A rover's camera turret is turned by a stepper through a toothed belt, and this is the large pulley. We make one a year.

It hangs under a flange on the turret's shaft. Take the flange's underside as zero and measure down. The flange is 70 mm across and has four M4 threads on a 58 mm circle. The shaft below it is 45 mm across. The belt is 9 mm wide, with round teeth at 3 mm pitch, and its middle runs at 6.5 mm. The motor's pinion has 16 teeth and flanges on both sides, and we want a 10:1 reduction.

Four fixed M4 screw heads on a 78 mm circle begin at 15 mm down, the plate under them begins at 19 mm, and a stop post stands 83 mm from the axis. Torque reaches 6.5 N m. The endless belt has to go on from above, with the pulley already in place. The place is damp but sheltered.

Ten times 16 teeth makes 160, and at 3 mm pitch that is a pulley 152 mm across. Cutting that many round grooves needs a special cutter. Printing them in PA12 powder needs none, and the load allows it. The belt pulls 6.5 / 0.076 = 86 N, shared by over a hundred teeth.

Only the lower edge has a flange, 157 mm across and 2.5 mm thick. It keeps the belt from dropping, the pinion guides it both ways, and the open top lets it be laid on from above. The flange also passes 4.5 mm inside the stop post.

The pulley is 14 mm deep, 1 mm clear of the screw heads. The heads of its own screws, 4 mm high, hang to 18 mm down: they pass 3 mm inside the fixed ones and 1 mm above the plate. The hub keeps this full depth, so the four screws clamp solid material. Between hub and rim a 10 mm pocket leaves a 4 mm web with six 20 mm holes. A 45.3 mm bore centres it on the shaft.

CAD program (FreeCAD, mm):

```python
"""Pan pulley. The underside of the shaft's flange is at z = 97, and z points up."""

import FreeCAD as App
import Part
from FreeCAD import Vector
from math import cos, pi, radians, sin, sqrt

PAN_SHAFT_SEAL = (45, 68, 8)
PULLEY_PCD = 58
PAN_COLLAR = PAN_SHAFT_SEAL[0]
PAN_FLANGE = 70
PAN_FLANGE_Z = 97
BELT_PITCH, PULLEY_TEETH, BELT_SINK = 3, 160, 0.38  # HTD 3M
BELT_Z = 90.5
PULLEY_R = PULLEY_TEETH * BELT_PITCH / 2 / pi - BELT_SINK
CLEAR = {2.9: 3.4, 3: 3.4, 4: 4.5, 4.2: 4.8, 5: 5.5, 6: 6.6, 8: 9, 10: 11}


def polar(r, angle):
    return r * cos(radians(angle)), r * sin(radians(angle))


def ring_of(count, pcd, start=45):
    return [polar(pcd / 2, start + 360 * k / count) for k in range(count)]


def discs(d, z, height, points=((0, 0),)):
    return [Part.makeCylinder(d / 2, height, Vector(x, y, z)) for x, y in points]


def toothed_face(z):
    groove_r = 1
    groove_x = PULLEY_R - 0.3  # centre of the groove's round bottom
    rim_x = sqrt(PULLEY_R**2 - groove_r**2)
    pitch = 360 / PULLEY_TEETH
    grooves = []
    for k in range(PULLEY_TEETH):
        turn = App.Rotation(Vector(0, 0, 1), k * pitch)
        grooves.append([turn.multVec(Vector(x, y, z)) for x, y in (
            (rim_x, -groove_r),
            (groove_x, -groove_r),
            (groove_x - groove_r, 0),
            (groove_x, groove_r),
            (rim_x, groove_r),
        )])
    edges = []
    for k, (a, b, c, d, e) in enumerate(grooves):
        land = Vector(*polar(PULLEY_R, (k + 0.5) * pitch), z)
        following = grooves[(k + 1) % PULLEY_TEETH][0]
        edges += [
            Part.LineSegment(a, b).toShape(),
            Part.Arc(b, c, d).toShape(),
            Part.LineSegment(d, e).toShape(),
            Part.Arc(e, land, following).toShape(),
        ]
    return Part.Face(Part.Wire(edges))


PULLEY_HOLES = ring_of(4, PULLEY_PCD, 0)
PULLEY_Z = BELT_Z - 7.5
HEIGHT = PAN_FLANGE_Z - PULLEY_Z
LIP = 2.5

# HTD 3M grooves
teeth = toothed_face(PULLEY_Z + LIP).extrude(Vector(0, 0, HEIGHT - LIP))
pulley = discs(2 * PULLEY_R + 5, PULLEY_Z, LIP)[0].fuse(teeth).removeSplitter()

pocket = Part.makeCylinder(PULLEY_R - 6, 10, Vector(0, 0, PAN_FLANGE_Z - 10))
pocket = pocket.cut(Part.makeCylinder(PAN_FLANGE / 2 + 1, 10, Vector(0, 0, PAN_FLANGE_Z - 10)))
pulley = pulley.cut(pocket)

holes = discs(20, PULLEY_Z, 4, ring_of(6, PULLEY_R + PAN_FLANGE / 2 - 5))
holes += discs(PAN_COLLAR + 0.3, PULLEY_Z, HEIGHT)
holes += discs(CLEAR[4], PULLEY_Z, HEIGHT, PULLEY_HOLES)
for hole in holes:
    pulley = pulley.cut(hole)

result = pulley.removeSplitter()
Part.show(result)
```
